The front of a laboratory chiller's top cover is held by two studs that snap into rubber sockets, so that it lifts off without tools there. Sizes are in mm, measured down from the cover's underside.

- Cover: painted steel sheet, 1.2 thick. The stud stands square on its underside, and nothing may show on top.
- Socket: bore 4.5, from 0 to 5.5. Its upper lip, 12 across and 2 thick, lies against the cover.
- The stud must find the bore when the cover is lowered by hand, hold against rattling, and let go at a pull of about 10 N.
- Indoor air, with occasional drops of water or glycol.
- 3,000 a year, two for each machine.

The stud has to join a thin sheet without a mark on top, so it is welded on by its foot. That calls for a weldable steel, S235, and its round shape is turned from bar. It is powder coated together with the cover.

The foot is 7.5 mm across. It gives the weld 44 mm² of sheet, against 16 mm² for the neck alone. It is only 0.6 mm thick, because it presses into the socket's soft lip. The capacitor-discharge weld that spares the top of so thin a sheet cannot start on a flat foot. The middle of the foot therefore has an ignition tip, 0.75 mm in diameter and 0.8 mm long, which burns away in the weld.

The neck is 4.5 mm in diameter, like the bore, and ends 5.5 mm below the cover, where the socket ends. Behind it the head swells to 5.6 mm. The rubber must stretch by 1.1 mm, or 24%, to let it pass.

The head rises from the neck over 1 mm as a cone and not as a square step, so a pull opens the socket again. Its nose tapers to 3 mm, which leaves 0.75 mm all round for finding the bore. The stud is 10 mm long once welded, and 10.8 mm with its tip before that.

The part in CadQuery (millimetres):

```python
"""Cover stud."""

import cadquery as cq

SOCKET_LIP = 2
FRAME = 1.5
BALL_D, BALL_NECK_D, BALL_NECK, WELD_FOOT = 5.6, 4.5, 2 * SOCKET_LIP + FRAME, (7.5, 0.6)
BALL_LONG = BALL_NECK + 4.5
IGNITION_TIP = (0.75, 0.8)  # diameter and length; starts the weld and burns away in it


def turned(*profile):
    """A body of revolution about z, from the (diameter, z) corners of its section."""
    return (
        cq.Workplane("XZ")
        .polyline([(d / 2, z) for d, z in profile])
        .close()
        .revolve(360, (0, 0, 0), (0, 1, 0))
    )


def ball_end(z):
    """Section of the neck and ball that snap into a rubber socket."""
    neck = z + BALL_NECK
    return (BALL_NECK_D, z), (BALL_NECK_D, neck), (BALL_D, neck + 1), (BALL_D, neck + 2), (3, z + BALL_LONG), (0, z + BALL_LONG)


tip_d, tip_long = IGNITION_TIP
stud = turned((0, -tip_long), (tip_d, -tip_long), (tip_d, 0), (WELD_FOOT[0], 0), WELD_FOOT, (BALL_NECK_D, WELD_FOOT[1]), *ball_end(0)[1:])

result = stud
```
